- Reduction wheel in the coarse focus of a microscope, turned by hand through a small pinion.
- Datum: y along the shaft, from the shoulder that the wheel lies against.
- Shaft: 9.98 mm, shoulder 12 mm, with a 3 mm cross hole at y 9.5 for a spring pin.
- Pinion: steel, 24 teeth, module 0.5, 20°, axis 29.75 mm away, teeth from y −1 to 7.
- Ratio 24:95, which gives 12.7 mm of stage a knob turn.
- Room: a bearing holder begins at y 14; the focus slide passes 26 mm from the shaft's axis.
- Worst load: 2 N m on the pinion, when a user forces the knob against its stop. Normal use takes at most about 0.25 N m.
- Slow, by hand, lightly greased, indoors.
- 600 a year.

The centre distance and the pinion leave no choice of teeth: 2 x 29.75 / 0.5 − 24 = 95. The tip circle is 48.5 mm, which clears the slide by 1.75 mm.

Free-cutting brass runs well on a steel pinion at hand speed and hobs easily. Blank and bore are turned in one chucking and the teeth are hobbed on that bore, so they run true to the shaft.

The rim is 6 mm wide, 1 mm inside the pinion's teeth at both ends, so small shifts of the shaft cost no contact. A forced knob loads the teeth with 2 / 0.006 = 333 N, about 333 / (6 x 0.5 x 0.44) = 250 MPa at the root. That is high for brass and has to be tested.

A hub of 20 mm carries the wheel to a length of 13 mm and takes the cross pin. The torque of 7.9 N m presses the pin on its 5 mm walls with 7.9 / 0.015 / (5 x 3) = 35 MPa.

The model, in FreeCAD:

```python
"""Drive wheel. A cross pin takes its torque to the shaft. The brief's y is z here, with z = 0 on the shaft's shoulder"""

import FreeCAD as App
import Part
from FreeCAD import Vector
from math import acos, cos, degrees, pi, radians, sin, tan

X, Z = Vector(1, 0, 0), Vector(0, 0, 1)


def polar(r, angle):
    return Vector(r * cos(radians(angle)), r * sin(radians(angle)), 0)


DRIVE_M = 0.5
DRIVE_WHEEL = 95
WHEEL_W = 6
WHEEL_L = 13
WHEEL_HUB_D = 20
WHEEL_PIN_D = 3
WHEEL_PIN_Z = 9.5
BACKLASH = 0.08  # of the module, off each tooth


def turned(profile):
    """Revolves (r, z) points about z."""
    points = [Vector(r, 0, z) for r, z in profile]
    face = Part.Face(Part.makePolygon(points + points[:1]))
    return face.revolve(Vector(0, 0, 0), Z, 360)


def toothed(module, teeth):
    """Involute spur teeth of 20 degrees; one tooth points along +x."""
    pitch_r = module * teeth / 2
    base_r, root_r, tip_r = pitch_r * cos(radians(20)), pitch_r - module * 1.25, pitch_r + module
    mid_r = (root_r + tip_r) / 2

    def roll(r):
        return tan(acos(base_r / r)) - acos(base_r / r)

    def half(r):
        return degrees((pi / 2 - BACKLASH) / teeth + roll(pitch_r) - roll(r))

    edges = []
    for k in range(teeth):
        angle = k * 360 / teeth
        rising = [polar(r, angle - half(r)) for r in (root_r, mid_r, tip_r)]
        falling = [polar(r, angle + half(r)) for r in (tip_r, mid_r, root_r)]
        next_root = polar(root_r, (k + 1) % teeth * 360 / teeth - half(root_r))
        edges += [
            Part.Arc(*rising).toShape(),
            Part.LineSegment(rising[-1], falling[0]).toShape(),
            Part.Arc(*falling).toShape(),
            Part.LineSegment(falling[-1], next_root).toShape(),
        ]
    return Part.Face(Part.Wire(edges))


def bored(d, z0, z1, lead):
    """A through bore with a lead-in at both mouths."""
    return turned([(0, z0), (d / 2 + lead, z0), (d / 2, z0 + lead), (d / 2, z1 - lead), (d / 2 + lead, z1), (0, z1)])


r = WHEEL_HUB_D / 2
wheel = toothed(DRIVE_M, DRIVE_WHEEL).extrude(Z * WHEEL_W)
hub = turned([(0, WHEEL_W), (r, WHEEL_W), (r, WHEEL_L - 0.4), (r - 0.4, WHEEL_L), (0, WHEEL_L)])
bore = bored(10, 0, WHEEL_L, 0.4)
pin_hole = Part.makeCylinder(WHEEL_PIN_D / 2, WHEEL_HUB_D + 2, Vector(-r - 1, 0, WHEEL_PIN_Z), X)

result = wheel.fuse(hub).removeSplitter().cut(bore).cut(pin_hole)
Part.show(result)
```
